On top of a robot's brush deck, a lug on each side takes the rear ends of two lifting links. The deck's top is 3 mm stainless sheet, level, and is the datum. The pins are 10 mm, across the robot, one straight above the other at 25 and 71 mm over the sheet. They stick out toward the middle of the deck only. In the worst case each pin carries 800 N fore and aft, the upper one opposite to the lower. You have 60 mm fore and aft of the pins at the sheet, and 90 mm of height, which is what is left under the robot's floor plate when the deck is lifted. Everything here gets wet with detergent. Two per robot make 2,000 a year.

The two pins pull in opposite senses, so the lug is bent most from the lower pin down to its foot. That suggests a flat plate, wide at the bottom and narrow at the top: 80 mm along the deck, 24 mm at the tip, 83 high, with 10 mm radii on the upper corners. I cut it by laser from 5 mm stainless 304, so that it welds to the stainless deck and needs no paint. The long foot also spreads the load over the thin sheet. At the lower pin the plate is about 63 mm wide less the hole; the upper pin gives 800 × 46 = 36,800 N mm there, over 3,290 mm³, so about 11 MPa. Both holes are 10.2 mm, which lets 10 mm pins in after welding has moved things a little. The 5 mm thickness steadies pins that are loaded on one side only.

CAD program (build123d, mm):

```python
"""Deck cheek, the lug on the brush deck. z counts from the ground, so the deck's top lies at z = 106; y runs aft, and the pins lie at y = -48.6."""

import math
from build123d import *

X, Y, Z = Vector(1, 0, 0), Vector(0, 1, 0), Vector(0, 0, 1)
PIN_HOLE = 10.2
CHEEK_T = 5


def at(x, y, z, way=Z):
    """A place whose z points this way."""
    return Location(Plane((x, y, z), Y if abs(Vector(way).X) > 0.9 else X, way))


def drill(places, d, deep=12, above=1):
    """Holes from each place along its -z."""
    add([Solid.make_cylinder(d / 2, deep + above, Plane(p).offset(-deep)) for p in places], mode=Mode.SUBTRACT)


def outline(points, radius=0):
    """A flat shape; a third number rounds that corner differently."""
    edges, corners = [], []
    for k, point in enumerate(points):
        p, a, b = (Vector(*points[i % len(points)][:2]) for i in (k, k - 1, k + 1))
        r, u, v = point[2] if len(point) > 2 else radius, (a - p).normalized(), (b - p).normalized()
        half = math.radians(u.get_angle(v)) / 2
        corners.append((p + u * (r / math.tan(half)), p + (u + v).normalized() * (r / math.sin(half) - r), p + v * (r / math.tan(half)), r))
    for (a, m, b, r), following in zip(corners, corners[1:] + corners[:1]):
        edges += [Edge.make_three_point_arc(a, m, b)] if r else []
        edges += [Edge.make_line(b, following[0])] if (b - following[0]).length > 1e-6 else []
    face = Face(Wire(edges))
    return face if face.normal_at().Z > 0 else -face


def prism(face, plane, start, end, mode=Mode.ADD):
    """Extrudes a flat shape from start to end along the plane's normal."""
    with BuildSketch(plane.offset(start), mode=Mode.PRIVATE) as sketch:
        add(face)
    extrude(sketch.sketch, amount=end - start, dir=plane.z_dir, mode=mode)


SIDE_VIEW = Plane.YZ
LIFT_UP = 30
LINK_Y = -248
LINK_L = 200
LINK_GAP = 46
DECK_PIN_Z = 131
LINK_SLOPE = math.degrees(math.asin(LIFT_UP / 2 / LINK_L))
LINK_END_Y = LINK_Y + LINK_L * math.cos(math.radians(LINK_SLOPE))
DECK_TOP = 106

y = LINK_END_Y
with BuildPart() as cheek:
    prism(outline([(y - 40, DECK_TOP, 1), (y + 40, DECK_TOP, 1), (y + 12, DECK_PIN_Z + LINK_GAP + 12, 10), (y - 12, DECK_PIN_Z + LINK_GAP + 12, 10)]),
          SIDE_VIEW, -CHEEK_T / 2, CHEEK_T / 2)
    drill([at(5, y, DECK_PIN_Z + k * LINK_GAP, X) for k in (0, 1)], PIN_HOLE)

result = cheek.part
```
